This plate closes the body of a folding quadcopter and carries its upper electronics; 400 are needed a year. From the body's centre, with the nose toward -y, it meets four arm brackets on the diagonals (M3 screws 69.5 and 78 mm out, 15.6 mm to each side), a flight controller on M3 studs in a 30.5 mm square, canopy screws at (±22, -126.5) and (±22, 91), and four gimbal damping balls at (±20, -104 ±12.5) whose 5.5 mm necks grip 2 mm. A receiver (36 mm square, at y = -60), a radio (44 mm square, at y = 60) and a modem (20 × 40 mm, at x = -49) stick on top, and cables rise from below around the controller. The moulded canopy leaves room from y = -132 to 98, a fan fills x = ±15 beyond y = 90, and at full thrust each bracket pushes inward with about 215 N.

The balls' grooves fix the thickness at 2 mm, and that is enough for the arms: 215 N over four M3 screws bears with 215 / (4 × 3 × 2) = 9 MPa. I rout the plate from phenolic laminate, which is light and insulates under the electronics. At 400 a year, routing needs no tool of its own.

An ear on each diagonal takes a bracket's four screws. The nose runs on as a tongue to the balls and the front canopy screws. At the tail, two ears reach the canopy screws, and the edge between them stops at y = 84, clear of the fan.

The front canopy holes are round, at 3.6 mm. The rear ones are slots 4.8 mm long, because a moulded canopy's length varies with shrinkage. The controller's holes are 4.2 mm, for press nuts, since 2 mm of laminate holds no thread. Rounded windows pass the cables, and others, most of them under the stuck-on units, save weight.

The model, in CadQuery:

```python
"""Top plate."""

import math
import cadquery as cq

PLATE = 2
CLEAR_M3 = 3.2
NUT_HOLE = 4.2
ARM_ANGLES = (45, 135, 225, 315)
STACK = 30.5  # standard 30.5 mm board pattern
PIVOT_R = 95
BRACKET_W = 38
CHEEK_Y = 15.6
CHEEK_TOP_X = (-25.5, -17)
NOSE_SCREW = (22, -126.5)
TAIL_SCREW = (22, 91)
GIMBAL_Y = -104
DAMPER_NECK = 5.5
DAMPER_AT = (20, 12.5)
GNSS_Y = -60
RADIO_Y = 60
RADIO_PLUG_Y = 44
MODEM_X = -49


def turned(point, degrees):
    c, s = math.cos(math.radians(degrees)), math.sin(math.radians(degrees))
    return (point[0] * c - point[1] * s, point[0] * s + point[1] * c)


def pair(point):
    return [(side * point[0], point[1]) for side in (1, -1)]


def four(point):
    return [(sx * point[0], sy * point[1]) for sy in (1, -1) for sx in (1, -1)]


def both_halves(half):
    """A closed outline from its half on the +x side."""
    return list(half) + [(-p[0], *p[1:]) for p in reversed(half) if p[0]]


def outline(points):
    """A closed wire through the corners (x, y, radius), each rounded."""
    corners = [cq.Vector(x, y) for x, y, _ in points]
    wire = cq.Workplane("XY")
    for k, corner in enumerate(corners):
        r = points[k][2]
        back = (corners[k - 1] - corner).normalized()
        on = (corners[(k + 1) % len(corners)] - corner).normalized()
        half = math.acos(back.dot(on)) / 2
        a = corner + back * (r / math.tan(half))
        middle = corner + (back + on).normalized() * (r / math.sin(half) - r)
        b = corner + on * (r / math.tan(half))
        wire = wire.lineTo(a.x, a.y) if k else wire.moveTo(a.x, a.y)
        wire = wire.threePointArc((middle.x, middle.y), (b.x, b.y))
    return wire.close()


def windows(points, width, height):
    """Cutters for rounded rectangular openings."""
    return cq.Workplane("XY").pushPoints(points).rect(width, height).extrude(PLATE).edges("|Z").fillet(4)


def on_arms(points):
    """Points given from the body's centre along and across an arm, for all four arms."""
    return [turned(p, a) for a in ARM_ANGLES for p in points]


STACK_HOLES = four((STACK / 2, STACK / 2))
HEAD_HOLES = [(x, side * CHEEK_Y) for x in CHEEK_TOP_X for side in (1, -1)]
DAMPER_HOLES = [(x, GIMBAL_Y + y) for x, y in four(DAMPER_AT)]


def from_pivot(points):
    return on_arms([(PIVOT_R + x, y) for x, y in points])


ear = [(82, -BRACKET_W / 2 - 0.5, 3), (82, BRACKET_W / 2 + 0.5, 3)]
front, rear = ([(*turned(p, a), p[2]) for p in ear] for a in (ARM_ANGLES[3], ARM_ANGLES[0]))
half = [
    (NOSE_SCREW[0] + 5, NOSE_SCREW[1] - 4.5, 3),
    (29, -84, 12),
    *front,
    (62, -26, 12),
    (62, 26, 12),
    *rear,
    (TAIL_SCREW[0] + 5, 74, 6),
    (TAIL_SCREW[0] + 5, TAIL_SCREW[1] + 5, 4),
    (TAIL_SCREW[0] - 5, TAIL_SCREW[1] + 5, 4),
    (TAIL_SCREW[0] - 5, 84, 4),
]

plate = (
    outline(both_halves(half))
    .extrude(PLATE)
    .pushPoints(from_pivot(HEAD_HOLES))
    .circle(CLEAR_M3 / 2)
    .cutBlind(PLATE)
    .pushPoints(STACK_HOLES)
    .circle(NUT_HOLE / 2)
    .cutBlind(PLATE)
    .pushPoints(pair(NOSE_SCREW))
    .circle(1.8)
    .cutBlind(PLATE)
    .pushPoints(pair(TAIL_SCREW))
    .slot2D(4.8, 3.6, 90)  # long, for the moulding's shrinkage
    .cutBlind(PLATE)
    .pushPoints(DAMPER_HOLES)
    .circle(DAMPER_NECK / 2)
    .cutBlind(PLATE)
)

# cable ways
plate = (
    plate.cut(windows([(0, 0)], 20, 20))
    .cut(windows([(44, 0)], 22, 40))
    .cut(windows(pair((32, RADIO_PLUG_Y - 3)), 14, 18))
    .cut(windows(pair((32, -38)), 18, 18))
    .cut(windows([(0, -31), (0, 29)], 34, 12))
)

# lightening
for at, size in (((0, GNSS_Y), (22, 22)), ((0, RADIO_Y), (28, 28)), ((MODEM_X, 0), (10, 28)), ((-30, 0), (14, 36))):
    plate = plate.cut(windows([at], *size))

result = plate
```
